The zinc-iodide flow cells in a robot fish's tail need a separator between their two liquids. It must let cations through and hold the iodine back. There are two cells in each tail, so we need six a year.

Datum: middle of the tail's root, x aft, y up.

Two silicone skins clamp the separator between them. Their channel area has the corners 4,-26.5; 63,-21.5; 128,-21.5; 128,20.5; 73.5,20.5; 4,26.5 (radii 2,52,3,3,52,2), with a 2 mm bonding rim outside it. Ribs 5 mm wide cross the area: along y=±8 from x=14.5 to 83, meeting at 92,0 and running straight aft through the rim. The skins must also be bonded to each other through the ribs, because these hold the pumped side's roof down. In the pumped skin, pleat hollows 2 mm wide open down to the separator every 5.8 mm and cut the two ribs at y=±8 into posts 3.8 mm long. The other skin's ribs are whole.

Felt backs the separator on both faces. A border of sheer fabric, 0.1 mm thick, is heat-embossed on the separator's edge, on the face away from the pumped skin, so that the adhesive grips it. The tail bends 35 degrees each way, and the pump puts up to 0.5 bar across it.

Only an ion-exchange film does this job. I use Nafion 115, a fluoropolymer with a PTFE backbone that carries the exchange groups. At 0.13 mm it bends with the tail, and the felt supports it against the pressure. A laser under extraction cuts the outline from sheet.

The main choice is how far the film reaches under the skins. Adhesive grips the bare film poorly, so it needs the fabric border and overlap to carry it, but every millimetre of overlap is lost to the silicone joint. I take 1.5 mm all round. That leaves 0.5 mm of the outer rim, and a slot 2 mm wide along each 5 mm rib, where silicone meets silicone. Along y=±8 they meet only under the posts, 3.8 mm in every 5.8, or about two thirds of the slot's length. In the hollows between the posts nothing clamps the film: only its bond to the other skin, through the fabric, holds and seals its edge there, so that bond must run without a gap.

The slots run out through the aft edge, so the film has long tongues. They stay joined ahead of x=13.5, where the slots begin, and the film can still be laid in as one piece.

CAD program (FreeCAD, mm):

```python
"""Tail membrane. Cation-exchange membrane; its edge is bonded between the skins."""

import math
import FreeCAD as App
import Part
from FreeCAD import Vector

MEMBRANE = 0.13
LEDGE = 1.5  # the membrane's seat round the pocket
TAIL_HALF = [(0, 27.5), (84, 16.5), (142, 14.5)]  # half thickness along it
TAIL_POCKET = [(4, -26.5, 2), (63, -21.5, 52), (128, -21.5, 3), (128, 20.5, 3), (73.5, 20.5, 52), (4, 26.5, 2)]
TAIL_RIB, TAIL_RIB_START, TAIL_FORK, TAIL_PRONG_Y = 5, 14.5, (83, 92), 8


def outline(corners, inset=0):
    """The face inside corners (x, y, radius), moved inward by inset."""
    count = len(corners)
    points = [Vector(x, y, 0) for x, y, _ in corners]
    ways = [(points[(k + 1) % count] - points[k]).normalize() for k in range(count)]
    turns = [math.atan2(ways[k - 1].cross(ways[k]).z, ways[k - 1].dot(ways[k])) for k in range(count)]
    inward = [Vector(-way.y, way.x, 0) for way in ways]
    points = [p + (inward[k - 1] + inward[k]) * (inset / (1 + math.cos(turns[k]))) for k, p in enumerate(points)]
    radii = [r - inset * (1 if turn > 0 else -1) for (_, _, r), turn in zip(corners, turns)]
    legs = [r * math.tan(abs(turn) / 2) for r, turn in zip(radii, turns)]
    edges = []
    for k, p in enumerate(points):
        after = (k + 1) % count
        middle = p + (ways[k] - ways[k - 1]).normalize() * (radii[k] * (1 / math.cos(turns[k] / 2) - 1))
        end = p + ways[k] * legs[k]
        edges.append(Part.Arc(p - ways[k - 1] * legs[k], middle, end).toShape())
        edges.append(Part.LineSegment(end, points[after] - ways[k] * legs[after]).toShape())
    return Part.Face(Part.Wire(edges))


def prong(width):
    """The upper prong of the tail rib, round at its start and bent down to the fork."""
    half = width / 2
    turn = math.atan2(TAIL_PRONG_Y, TAIL_FORK[1] - TAIL_FORK[0])
    centre = Vector(TAIL_FORK[0] - TAIL_RIB * math.tan(turn / 2), TAIL_PRONG_Y - TAIL_RIB, 0)
    start = Vector(TAIL_RIB_START, TAIL_PRONG_Y, 0)
    fork = Vector(TAIL_FORK[1], 0, 0)
    up = Vector(0, 1, 0)
    halfway = Vector(math.sin(turn / 2), math.cos(turn / 2), 0)
    across = Vector(math.sin(turn), math.cos(turn), 0)
    outer, inner = TAIL_RIB + half, TAIL_RIB - half
    edges = [
        Part.Arc(start - up * half, start - Vector(half, 0, 0), start + up * half),
        Part.LineSegment(start + up * half, centre + up * outer),
        Part.Arc(centre + up * outer, centre + halfway * outer, centre + across * outer),
        Part.LineSegment(centre + across * outer, fork + across * half),
        Part.LineSegment(fork + across * half, fork - across * half),
        Part.LineSegment(fork - across * half, centre + across * inner),
        Part.Arc(centre + across * inner, centre + halfway * inner, centre + up * inner),
        Part.LineSegment(centre + up * inner, start - up * half),
    ]
    return Part.Face(Part.Wire([edge.toShape() for edge in edges]))


rib_width = TAIL_RIB - 2 * LEDGE
sheet = outline(TAIL_POCKET, -LEDGE).extrude(Vector(0, 0, MEMBRANE))
upper = prong(rib_width).extrude(Vector(0, 0, MEMBRANE))
lower = upper.mirror(Vector(0, 0, 0), Vector(0, 1, 0))
stem = Part.makeBox(TAIL_HALF[-1][0] - TAIL_FORK[1], rib_width, MEMBRANE, Vector(TAIL_FORK[1], -rib_width / 2, 0))

result = sheet.cut([upper, lower, stem]).removeSplitter()
Part.show(result)
```
